At the motor end of a robot's 170 mm wide, 70 mm high base axis, a plate must close the body and carry a 2.8 kg servo motor with a peak torque of 7.2 N m; the screw's thrust is taken elsewhere. Heights are from the underside and widths from the centreline: the motor's 80 mm square flange plate has a 48 mm spigot 41 mm up and M5 threads on 53 x 28 mm around it, reached from inside, the 44 mm shaft coupling behind the spigot reaches 2.5 mm into the plate, and the base has M4 threads at ±56 mm, 5.5 mm up, and ±79.5 mm, 24.75 mm up, with 3 mm dowels at ±47 mm, 5.5 mm up. A 1 mm top cover, 108 mm wide at its end, lies flush on the plate under a strip with M3 screws at ±48 mm, a 10 mm grease nozzle must pass at ±52 mm, 33.5 mm up, and three earth leads end here on M4 screws; the yearly need is 150.

The motor must be in line with the screw, so the register and the dowel holes have to agree. I mill and bore the plate from 6061-T6, with both in one holding.

Without thrust to carry, 10 mm is enough. It leaves 5.5 mm under the M4 heads, which sink 4.5 mm and so lie below the face, and it gives the M3 strip screws a thread in the middle of the top edge.

The register is a 48 mm H7 bore right through, which leaves the coupling 2 mm all round. Four plain 5.5 mm holes around it take the M5 screws from inside. The 3 mm dowels set the plate on the base, so it goes back to the same place after service.

A notch 114 mm wide and 1 mm deep holds the end of the top cover flush. Two 13 mm ports let the grease nozzle through. One earth thread is in the side edge and two go through the face, clear of the motor.

CAD program (FreeCAD, mm):

```python
"""X drive plate: x across from the centreline, y up from the underside, z from the base toward the motor."""

import FreeCAD as App
import Part
from FreeCAD import Vector

PITCH = {3: 0.5, 4: 0.7}  # ISO 261 coarse
CLEARANCE = {4: 4.5, 5: 5.5}  # ISO 273 medium
COUNTERBORE = {4: 8.0}
RUN_OUT = 3  # pitches of drilled hole under a blind thread
LEAD_IN = 0.5
SHEET = 1.0  # the aluminium top cover
GUIDE_PORT_Z = 23.5
PORT_D = 13  # holes for a grease gun's 10 mm push-on nozzle or a key
LUG_Z = 42  # earth terminal
ARM_EARTHS = {"Y": (-70, 36), "Z": (-70, 24)}  # where the earth leads of Y and Z end on the X drive plate
SEAM = 29  # between base and side cover
LEDGE_H = 8.5
LEDGE_HOLE = 5.5  # screws in the ledge, from the outside
END_SCREW_Z, END_DOWEL = 5.5, 3
MOTOR_PLATE_PILOT = 48
MOTOR_PLATE_SCREWS = (53, 28)

width, height, axis = 170, 70, 41
t = 10
strip_screw = 5
wing = 57
rails, seat = (-52, 52), 10
end_screw, end_dowel = 56, 47

WAYS = {"+X": Vector(1, 0, 0), "+Y": Vector(0, 1, 0), "+Z": Vector(0, 0, 1)}
BOTH = (-1, 1)


def grid(dx, dy, z, x=0, y=0):
    return [(x + i * dx / 2, y + j * dy / 2, z) for i, j in ((-1, -1), (1, -1), (1, 1), (-1, 1))]


def pairs(spots, z):
    return [(side * x, y, z) for side in BOTH for x, y in spots]


def holes(d, depth, face, at):
    """Like holes whose mouths lie at the given points of a face."""
    return [Part.makeCylinder(d / 2, depth, Vector(*p), WAYS[face] * -1) for p in at]


def blind_taps(size, depth, face, at):
    """Blind threads, each with its drilled hole running on below."""
    return (holes(size, depth, face, at)
            + holes(size - PITCH[size], depth + RUN_OUT * PITCH[size], face, at))


# plate
part = Part.makeBox(width, height, t, Vector(-width / 2, 0, 0))
for y, radius in ((0, 1), (height, 1.5)):
    corners = [e for e in part.Edges
               if e.BoundBox.ZLength > t - 0.01 and abs(e.CenterOfMass.y - y) < 0.01]
    part = part.makeFillet(radius, corners)

# the top cover lies flush in this notch
part = part.cut(Part.makeBox(2 * wing, 2 * SHEET, t, Vector(-wing, height - SHEET, 0)))

cutters = []

# screw holes
end_screws = pairs([(end_screw, END_SCREW_Z), (width / 2 - LEDGE_HOLE, SEAM - LEDGE_H / 2)], t)
cutters += holes(CLEARANCE[4], t, "+Z", end_screws)
cutters += holes(COUNTERBORE[4], t - 5.5, "+Z", end_screws)

# dowels
cutters += holes(END_DOWEL, t, "+Z", pairs([(end_dowel, END_SCREW_Z)], t))

# clamp strip screws
cutters += blind_taps(3, 7, "+Y", pairs([(wing - 9, height - SHEET)], strip_screw))

# earth screw
cutters += blind_taps(4, 6.5, "+X", [(width / 2, LUG_Z, t / 2)])

# register
cutters += holes(MOTOR_PLATE_PILOT, t, "+Z", [(0, axis, t)])
cutters.append(Part.makeCone(MOTOR_PLATE_PILOT / 2, MOTOR_PLATE_PILOT / 2 + LEAD_IN, LEAD_IN,
                             Vector(0, axis, t - LEAD_IN)))

# motor plate screws
cutters += holes(CLEARANCE[5], t, "+Z", grid(*MOTOR_PLATE_SCREWS, t, y=axis))

# arm earth screws
cutters += holes(4, t, "+Z", [(*p, t) for p in ARM_EARTHS.values()])

# grease ports, in line with the nipples of the guide blocks
cutters += holes(PORT_D, t, "+Z", [(x, seat + GUIDE_PORT_Z, t) for x in rails])

result = part.cut(cutters).removeSplitter()
Part.show(result)
```
